A round badge reel hangs on a pocket or belt by a clip on its back. Datum: the axis of the clip's screw and the case's flat back; the cord leaves downwards.

- Seat in the back: 10.3 mm wide, 1 mm deep, from 3.8 mm below the screw to 12.5 mm above. Its sides stop the clip from turning.
- Screw: 2 mm thread, head 4 x 0.5 mm, driven from behind once the clip is in place. The head may not stand out of the back.
- Holds on cloth from 1 mm to belts of 3.5 mm, which must slide on without catching.
- The reel's weight and the cord's pull rest on the cloth's upper edge.
- Snatch: 20 N in any direction on the cord, which leaves the case 18.6 mm below the screw.
- Stay hidden behind the case, 32 mm across, centred 1 mm below the screw, and, off the cloth, within 7 mm of its back.
- Worn against sweat and in showers; 500,000 a year.

Thin cloth and thick belts both have to be gripped, so the clip must open several millimetres and spring back. Hardened strip does that in one piece: spring steel 0.6 mm thick and 10 mm wide, blanked and folded soft, hardened to 1,500 MPa tensile, then nickel plated and baked.

The short leg lies in the seat with the screw head, both below or flush with the back. The strip folds over at the top with 2.5 mm radius, which leaves a 3.9 mm throat for a 3.5 mm belt, and the fold sits on the cloth's edge.

Below, the long leg kinks in by 45° and meets the back 9.5 mm under the screw, so even a thin hem is pinched. The tip then flares out by 35° to a 4.2 mm mouth that rides over a belt. Its corners are rounded to 2 mm.

A 2.2 mm hole takes the screw, and a 4.4 mm hole in the long leg lets head and driver through.

A 20 N snatch straight outwards acts 31 mm below the fold and sets the strip's thickness. At 0.5 mm it would put 20 × 31 / 0.417 = 1,490 MPa in the fold, where I expect a permanent set. At 0.6 mm the fold sees 20 × 31 / 0.6 = 1,030 MPa, under the 1,300 MPa or so at which such strip yields. It is hardened after folding, because folding it hard would leave stresses that let it set sooner.

Strip and screw head together are 1.1 mm thick, so in a 1 mm seat the head would stand out by 0.1 mm. I ask the back shell's designer for a seat 1.1 mm deep, and the clip is drawn to suit.

The model, in OpenSCAD:

```openscad
// Belt clip. The origin lies on the screw's axis, at mid-thickness of the short leg.

$fn = 96;
eps = 0.01;

SCREW_HOLE = 2.2;
HEAD_H = 0.5;
CLIP_W = 10;
CLIP_T = 0.6;
CLIP_R = 2.5;  // the radius is at mid-thickness
CLIP_FOOT = 3.5;
CLIP_TOP = 10;
CLIP_TIP = 6.5;
CLIP_CORNER = 2;
DRIVER_HOLE = 4.4;
CLIP_KINK = 45;
CLIP_FLARE = 35;
SEAT_DEEP = CLIP_T + HEAD_H;
CLIP_RAMP = (2 * CLIP_R * cos(CLIP_KINK) - SEAT_DEEP) / sin(CLIP_KINK);
CLIP_PATH = [
    CLIP_FOOT + CLIP_TOP,
    [-180, CLIP_R],
    CLIP_TOP + CLIP_FOOT,
    [-CLIP_KINK, CLIP_R],
    CLIP_RAMP,
    [CLIP_KINK + CLIP_FLARE, CLIP_R],
    CLIP_TIP
];

// Where a bend that starts at a point has got to after a turn.
function bend_point(start, heading, turn, radius) =
    let (r = sign(turn) * radius, a = heading, b = heading + turn)
    start + r * [sin(b) - sin(a), cos(a) - cos(b)];

// A line of straights (length) and bends (degrees to the left, radius),
// as a list of [point, heading].
function centre_line(start, heading, path, i = 0) =
    i == len(path) ? [[start, heading]] :
    let (step = path[i])
    is_list(step)
        ? let (turn = step[0], radius = step[1], n = ceil($fn * abs(turn) / 360))
          concat(
              [for (k = [0 : n - 1])
                  [bend_point(start, heading, turn * k / n, radius), heading + turn * k / n]],
              centre_line(bend_point(start, heading, turn, radius), heading + turn, path, i + 1)
          )
        : concat(
              [[start, heading]],
              centre_line(start + step * [cos(heading), sin(heading)], heading, path, i + 1)
          );

// The point at a distance to the left of a station on the line.
function beside(station, distance) =
    station[0] + distance * [-sin(station[1]), cos(station[1])];

line = centre_line([-CLIP_FOOT, 0], 0, CLIP_PATH);

module strip() {
    rotate([90, 0, 90])
        linear_extrude(CLIP_W, center = true)
            polygon(concat(
                [for (station = line) beside(station, CLIP_T / 2)],
                [for (i = [len(line) - 1 : -1 : 0]) beside(line[i], -CLIP_T / 2)]
            ));
}

// Cuts the two corners of an end; the heading points out of the strip.
module round_end(point, heading) {
    translate([0, point[0], point[1]])
        rotate([heading, 0, 0])
            linear_extrude(2 * CLIP_T, center = true)
                for (side = [0, 1])
                    mirror([side, 0])
                        translate([CLIP_W / 2 - CLIP_CORNER, -CLIP_CORNER])
                            difference() {
                                square(CLIP_CORNER + eps);
                                circle(CLIP_CORNER);
                            }
}

module clip() {
    tip = line[len(line) - 1];
    difference() {
        strip();
        // the short edges at both ends
        round_end(line[0][0], line[0][1] + 180);
        round_end(tip[0], tip[1]);
        cylinder(h = 2 * CLIP_T, d = SCREW_HOLE, center = true);
        // screw and driver pass through the long leg
        translate([0, 0, -2 * CLIP_R])
            cylinder(h = 2 * CLIP_T, d = DRIVER_HOLE, center = true);
    }
}

clip();
```
